Two wooden-framed sides of a drafting table stand need tying together near the floor, at the front and at the rear. The front tie is also where the user rests his feet.

Measured from the middle of the stand:
- Each side ends in a foot 18 mm thick, with its inner face at 351 mm and its outer face at 369 mm.
- The tie lies on the feet's upper edges, which slope at 18 degrees across it.
- Each foot has a 3.2 mm pilot hole, square to that slope, at 360 mm, for a 4.5 x 40 mm countersunk wood screw that needs about 30 mm of grip.

The tie must set the distance between the feet without measuring, as the buyer assembles it with a screwdriver. Two feet resting at mid-span press down with 200 N. It is used indoors, and shoes will rub it. We need 6,000 a year, front and rear together.

Setting the width without measuring calls for shoulders. A rebate 18 mm long and 6 mm deep at each end drops over the foot, and the shoulders stand 702 mm apart, exactly the distance between the feet's inner faces. The rail ends flush with their outer faces at 738 mm.

The section is 45 x 16 mm beech. With 200 N at the middle of a 720 mm span, the bending moment is 36 N m and the stress about 20 MPa, low for beech. It will sag by about 8 mm, which I accept in a footrest.

The rebates leave 10 mm of wood over each foot, so a 40 mm screw gets its 30 mm of grip. The holes are 5 mm, countersunk so that no head catches a shoe.

Moulded strip with 2 mm eased edges needs only sawing, routing at the ends and drilling in a jig. The rail is symmetrical, so it can't be fitted the wrong way round.

The part in CadQuery (millimetres):

```python
"""Foot rail."""

import cadquery as cq

BOARD = 18  # thickness of each foot, and of the post that stands against its inner face
EASE = 2  # radius on the long edges of the wood
POST_X = 333  # that post's inner face; the foot's inner and outer faces follow outward
LAP_X = POST_X + BOARD
OUTER_X = LAP_X + BOARD
FOOT_MID_X = LAP_X + BOARD / 2
RAIL_T, REBATE = 16, 6
TONGUE = RAIL_T - REBATE
FOOT_RAIL_L, FOOT_RAIL_W = 2 * OUTER_X, 45
RAIL_SCREW = (4.5, 40)  # countersunk wood screws: diameter, length
CLEARANCE = {RAIL_SCREW: 5}

length = FOOT_RAIL_L
width = FOOT_RAIL_W
shoulder_x = LAP_X
screw_x = FOOT_MID_X

rebates = (
    cq.Workplane("XY")
    .pushPoints([(-shoulder_x - BOARD / 2, 0), (shoulder_x + BOARD / 2, 0)])
    .rect(BOARD, width)
    .extrude(-REBATE)
)

result = (
    cq.Workplane("XY", origin=(0, 0, -REBATE))
    .box(length, width, RAIL_T, centered=(True, True, False))
    .edges("|X")
    .fillet(EASE)
    .cut(rebates)
    .copyWorkplane(cq.Workplane("XY", origin=(0, 0, TONGUE)))
    .pushPoints([(-screw_x, 0), (screw_x, 0)])
    .cskHole(CLEARANCE[RAIL_SCREW], 2 * RAIL_SCREW[0], 90)
)
```
